Please design the metal ring that centres two vacuum flanges on each other, sets their spacing and carries the O-ring between them.

Take the common axis and the middle plane as datum. Each flange has a sharp-edged recess, 70 mm in diameter and 4.5 mm deep; the bore behind it is 66 mm and must stay clear. The faces stop 3.9 mm apart, symmetric about the middle plane. The pipe axes may differ by 0.5 mm.

The O-ring is 75.57 x 5.33 mm when free. Fitted, its cord centre runs on an 81.73 mm circle in the middle plane, and it must stay put when the joint is open. A separate ring of 85.9 mm bore surrounds the cord; don't touch it.

Clamps press the faces together with up to 20 kN. Inside are vacuum to 1e-8 mbar and traces of acid vapour, at -15 to 150 C. We need 10,000 a year.

The ring has to locate in both recesses, stop both faces and hold the cord, so nearly every surface is a working one. I turn it from 304 tube, which resists the acid vapour, and passivate it.

The section is a sleeve with a web at half its length. The sleeve is 69.6 mm outside, which lets the pipe axes differ by 0.4 mm at most, and 66.8 mm in bore, clear of the 66 mm. It stands 2 mm beyond each side of the web, with 0.2 mm chamfers to lead in. The 0.1 mm root radius ends at 69.8 mm, so it clears the sharp recess edge when the ring is centred; a lip hard against its recess must slide back by up to 0.1 mm to seat.

The web is 3.9 mm thick and 77.5 mm across. At 20 kN it sees about 24 MPa on average. Its edge has a concave seat of the cord's radius, 0.55 mm deep. The 76.4 mm root stretches the O-ring by 1.1%, so it stays put. Narrow lands and 0.1 mm edge radii beside the seat spare the rubber.

The part in OpenSCAD (millimetres):

```openscad
// Centering ring.

$fn = 96;

PILOT_D = 69.6;
BORE_D = 66.8;
WIDTH = 7.9;  // over both lips
WEB_T = 3.9;  // the stop between the flange faces, ISO 1609
WEB_D = 77.5;
SEAT_D = 76.4;  // root of the concave seat; it stretches the O-ring by 1.1%
LIP_CHAMFER = 0.2;
LIP_ROOT_R = 0.1;  // runs out 0.2 under the recess's diameter
WEB_EDGE_R = 0.1;  // spares the rubber
CORD = 5.33;
CORD_CIRCLE_R = (SEAT_D + CORD) / 2;

module sleeve() {
    r1 = BORE_D / 2;
    r2 = PILOT_D / 2;
    h = WIDTH / 2;
    c = LIP_CHAMFER;
    polygon([
        [r1 + c, -h], [r2 - c, -h], [r2, -h + c], [r2, h - c],
        [r2 - c, h], [r1 + c, h], [r1, h - c], [r1, -h + c]
    ]);
}

module web() {
    offset(r = WEB_EDGE_R, $fn = 32)
        offset(delta = -WEB_EDGE_R)
            translate([BORE_D / 2, -WEB_T / 2])
                square([(WEB_D - BORE_D) / 2, WEB_T]);
}

module section() {
    difference() {
        // fillets at the lip roots
        offset(r = -LIP_ROOT_R, $fn = 32)
            offset(delta = LIP_ROOT_R)
                union() {
                    sleeve();
                    web();
                }
        translate([CORD_CIRCLE_R, 0])
            circle(d = CORD);  // seat
    }
}

rotate_extrude($fn = 360)
    section();
```
